Two people carry a small boat by a grip on each side; this is the starboard one. It spans a recess in the deck's edge.
- Datum: the aft bolt. The fore bolt is 265 forward, 5 further inboard and 9.5 higher.
- Both are M6 screws that come from inside the boat, square to the recess's end walls. These walls are splayed by 38 degrees, so the recess widens outboard, and drafted by 3, so it widens upward too.
- The recess's back wall is about 24 inboard of the aft bolt, its floor 49 below it.
- A gloved hand needs nearly 30 between grip and back wall.
- Load: 290 N at mid-span, if one person lifts the loaded boat alone.
- Rain and sun. It must not hold water.
- 150 a year.

The end faces have to fit two splayed, drafted walls at different heights, and each side of the boat needs its own hand. Printing in nylon powder gives those faces directly and needs no tool.

The grip is 17 mm wide at the top, 22 mm at the bottom and 24 mm high, and bows outboard to leave some 29 mm for the fingers. It is hollow with 3 mm walls, which saves powder. In the middle, taken as a plain beam, 290 × 265 / 4 = 19 N m on about 1,000 mm³ gives 19 MPa, well within PA12.

Toward both ends the section swells by about 8 mm, where it meets the walls and holds the bolts' threaded inserts in 7 mm holes, 12 mm deep. The ends stay 0.08 mm short of the walls. Two 4 mm holes run right through, top to bottom, so the hollow drains. A fine groove runs along the outer side.

CAD program (CadQuery, mm):

```python
"""Starboard handle, in the boat's frame: x forward, y to port, z up. The datum, where the aft bolt meets its wall, is at (322.5, -240, 245.2)."""

import math
import cadquery as cq

DECK_Z = 273
DECK_LEVEL = 625
DECK_SLOPE = 2.4
SHOULDER = ((-12, 248), (150, 251), (305, 252), (450, 250), (593, 245), (689, 234), (762, 213), (820, 180), (864, 143), (890, 109), (908, 72), (918, 36), (922, 6))
RECESS_AFT, RECESS_FORE, RECESS_Y, RECESS_FLOOR, RECESS_SPLAY, RECESS_DRAFT = 343, 570, 218, 196, 38, 3
HANDLE_WIDTH, HANDLE_HEIGHT, HANDLE_SWELL, HANDLE_BOW, HANDLE_DROP, HANDLE_WALL, HANDLE_BOLT_DROP = 21, 24, 8, 7, 3, 3, 16
HANDLE_BOLT_Y, HANDLE_HOLES_X = (240, 235), (352, 562)  # aft, forward
HANDLE_SEAM = (1.6, 0.7)  # the groove along its outer side


def tan(degrees):
    return math.tan(math.radians(degrees))


def sin(degrees):
    return math.sin(math.radians(degrees))


def cos(degrees):
    return math.cos(math.radians(degrees))


def fair(rows, x):
    """The row at x, on smooth curves through rows that never overshoot them."""
    rates = [[(v - u) / (b[0] - a[0]) for u, v in zip(a, b)] for a, b in zip(rows, rows[1:])]
    slopes = [rates[0], *([2 * p * q / (p + q) if p * q > 0 else 0 for p, q in zip(a, b)] for a, b in zip(rates, rates[1:])), rates[-1]]
    k = min(max(sum(row[0] <= x for row in rows) - 1, 0), len(rows) - 2)
    h = rows[k + 1][0] - rows[k][0]
    t = (x - rows[k][0]) / h
    return [(1 + 2 * t) * (1 - t) ** 2 * a + t * (1 - t) ** 2 * h * p + t * t * (3 - 2 * t) * b + t * t * (t - 1) * h * q for a, b, p, q in zip(rows[k], rows[k + 1], slopes[k], slopes[k + 1])]


def outline(corners, plane):
    """A wire through corners (x, y) or (x, y, radius)."""
    points = [cq.Vector(corner[0], corner[1], 0) for corner in corners]
    face = cq.Face.makeFromWires(cq.Wire.makePolygon(points, close=True))
    for x, y, radius in (corner for corner in corners if len(corner) == 3):
        vertex = min(face.Vertices(), key=lambda v: (v.Center() - cq.Vector(x, y, 0)).Length)
        face = face.fillet2D(radius, [vertex])
    return face.outerWire().moved(plane.location)


def deck_z(x):
    return DECK_Z - max(DECK_LEVEL - x, 0) * tan(DECK_SLOPE)


def handle_recess(wall):
    """The port hand recess, open upward and outboard."""
    out = wall * tan(45 - RECESS_DRAFT / 2)
    back, along = RECESS_Y - out, out * tan(45 - RECESS_SPLAY / 2)
    mouth = RECESS_Y + 70
    splay = (mouth - back) * tan(RECESS_SPLAY)
    corners = [(RECESS_AFT - along, back), (RECESS_FORE + along, back), (RECESS_FORE + along + splay, mouth), (RECESS_AFT - along - splay, mouth)]
    return cq.Workplane("XY", origin=(0, 0, RECESS_FLOOR - wall)).polyline(corners).close().extrude(90, taper=-RECESS_DRAFT)


def handle_bolt_places():
    """Where the port handle's two bolts pass the end walls of its recess; z points into the boat."""
    places = []
    for corner, end, y in zip((RECESS_AFT, RECESS_FORE), (-1, 1), HANDLE_BOLT_Y):
        z = deck_z(corner) - HANDLE_BOLT_DROP
        x = corner + end * ((y - RECESS_Y) * tan(RECESS_SPLAY) + (z - RECESS_FLOOR) * tan(RECESS_DRAFT) / cos(RECESS_SPLAY))
        places.append(cq.Plane(origin=(x, y, z), normal=(end * cos(RECESS_SPLAY), -sin(RECESS_SPLAY), -tan(RECESS_DRAFT))))
    return places


def handle_section(x, wall):
    """The port handle's section at x; it bows outboard to leave some 29 for the fingers, and swells toward both ends."""
    reach = min(abs(2 * x - RECESS_AFT - RECESS_FORE) / (RECESS_FORE - RECESS_AFT + 40), 1.05)
    swell, top = HANDLE_SWELL * reach**6, deck_z(x) - HANDLE_DROP - wall
    outer = fair(SHOULDER, x)[1] + 4.5 + HANDLE_BOW * (1 - reach**4) - wall
    bottom, inner = top + 2 * wall - HANDLE_HEIGHT - swell, outer + 2 * wall + 4 - HANDLE_WIDTH - swell
    width, depth = HANDLE_SEAM
    seam = [] if wall else [(outer + 2.5 + y, (top + bottom) / 2 + z) for y, z in ((2.5 * width / (top - bottom), -width / 2), (-depth, 0), (-2.5 * width / (top - bottom), width / 2))]
    return outline([(inner, top, 6 - wall), (inner, bottom, 6 - wall), (outer + 5, bottom, 6 - wall), *seam, (outer, top, 8 - wall)], cq.Plane.named("YZ", origin=(x, 0, 0)))


def make_port_handle():
    aft, fore = RECESS_AFT - 42, RECESS_FORE + 42
    first, last = HANDLE_HOLES_X[0] - 3, HANDLE_HOLES_X[1] + 3
    body = cq.Solid.makeLoft([handle_section(aft + (fore - aft) * k / 14, 0) for k in range(15)])
    hollow = cq.Solid.makeLoft([handle_section(first + (last - first) * k / 6, HANDLE_WALL) for k in range(7)])
    part = cq.Workplane(obj=body).intersect(handle_recess(-0.08)).cut(cq.Workplane(obj=hollow))
    for x in HANDLE_HOLES_X:
        drain = cq.Workplane("XY", origin=(x, fair(SHOULDER, x)[1], deck_z(x))).circle(2).extrude(-(HANDLE_HEIGHT + HANDLE_SWELL))
        part = part.cut(drain)  # right through, so that it drains
    for place in handle_bolt_places():  # for heat-set inserts
        part = part.cut(cq.Workplane(place).circle(3.5).extrude(-12))
    return part


result = make_port_handle().mirror("XZ")
```
